Concrete dust must not fall through the turret deck of our demolition robot into the greased slew gear underneath. The gap to close surrounds the rotary union's spindle.

Where it passes the deck, the spindle is a block 100 mm square with 12 mm corners. The deck's opening is 108 mm square with 14 mm corners, on the same centre. Deck and spindle turn together, but the spindle floats by up to 4 mm in any direction and must stay free to do so. On one side a steel fork stands on the deck, its face 68 mm from the centre.

Hydraulic oil drips here. The part goes on from above, before the hoses. One per machine, 120 a year.

A stiff plate would either leave a gap or hold the spindle, so the cover is a flat ring of 3 mm rubber. NBR stands the dripping oil. Its shape is flat, so it is die-cut from sheet.

The opening is 98 mm square with 12 mm corners, 2 mm smaller than the spindle, so the ring grips the block. It is not glued, and slides on the deck with the spindle. A ring glued to the deck, with an opening the size of the spindle, stays put when the spindle shifts: 4 mm of float opens a gap of up to 4 mm on one side, and on the other squeezes a free lip only 4 mm wide, which resists the spindle.

The outside is 124 mm square. Stretched over the block it is about 126 mm wide, which puts 9 mm on the deck along each side while the spindle stands in the middle. At full float it still overlaps the deck by 5 mm and clears the fork by 1 mm. The outer corners are rounded to 20 mm and overlap the deck by 10 mm, or 6 mm at full float.

The part in build123d (millimetres):

```python
"""Union collar."""

import math
from build123d import *

ORIGIN = (0, 0)
UNION_HEAD = 100


def polar(length, angle, start=ORIGIN):
    return start[0] + length * math.cos(math.radians(angle)), start[1] + length * math.sin(math.radians(angle))


def heading(a, b):
    return math.degrees(math.atan2(b[1] - a[1], b[0] - a[0]))


def outline(corners):
    """A face through sharp corners (x, y), rounded corners (x, y, radius) and lobes."""
    pairs = list(zip(corners, corners[1:] + corners[:1]))
    hand = 1 if sum(a[0] * b[1] - a[1] * b[0] for a, b in pairs) >= 0 else -1
    sides = []
    for a, b in pairs:
        ra, rb = (c[2] if len(c) == 4 else 0 for c in (a, b))
        angle = heading(a, b) + hand * math.degrees(math.asin((ra - rb) / math.dist(a[:2], b[:2])))
        sides.append([polar(ra, angle - 90 * hand, a), polar(rb, angle - 90 * hand, b), angle])
    for corner, before, after in zip(corners, sides[-1:] + sides[:-1], sides):
        if len(corner) == 3:
            back = corner[2] * abs(math.tan(math.radians(after[2] - before[2]) / 2))
            before[1], after[0] = polar(-back, before[2], corner), polar(back, after[2], corner)
    with BuildSketch() as sketch:
        with BuildLine():
            for (start, end, angle), after in zip(sides, sides[1:] + sides[:1]):
                Line(start, end)
                if math.dist(end, after[0]) > 1e-6:
                    TangentArc(end, after[0], tangent=polar(1, angle))
        make_face()
    face = sketch.face()
    return face if face.normal_at().Z > 0 else -face


def oblong(x0, y0, x1, y1, radius=None):
    return outline([(x, y, radius) if radius else (x, y) for x, y in ((x0, y0), (x1, y0), (x1, y1), (x0, y1))])


def panel(width, height, radius=None, centre=ORIGIN):
    return oblong(centre[0] - width / 2, centre[1] - height / 2, centre[0] + width / 2, centre[1] + height / 2, radius)


def pierced(face, *cuts):
    """A face less windows (faces) and rows of holes (diameter, centres)."""
    with BuildSketch() as sketch:
        add(face)
        for cut in cuts:
            if isinstance(cut, tuple):
                with Locations(*cut[1]):
                    Circle(cut[0] / 2, mode=Mode.SUBTRACT)
            else:
                add(cut, mode=Mode.SUBTRACT)
    return sketch.sketch


with BuildPart() as piece:
    extrude(pierced(panel(UNION_HEAD + 24, UNION_HEAD + 24, 20), panel(UNION_HEAD - 2, UNION_HEAD - 2, 12)), 3)  # keeps dust out of the slew gear: it grips the spindle and slides on the deck, unglued

result = piece.part
```
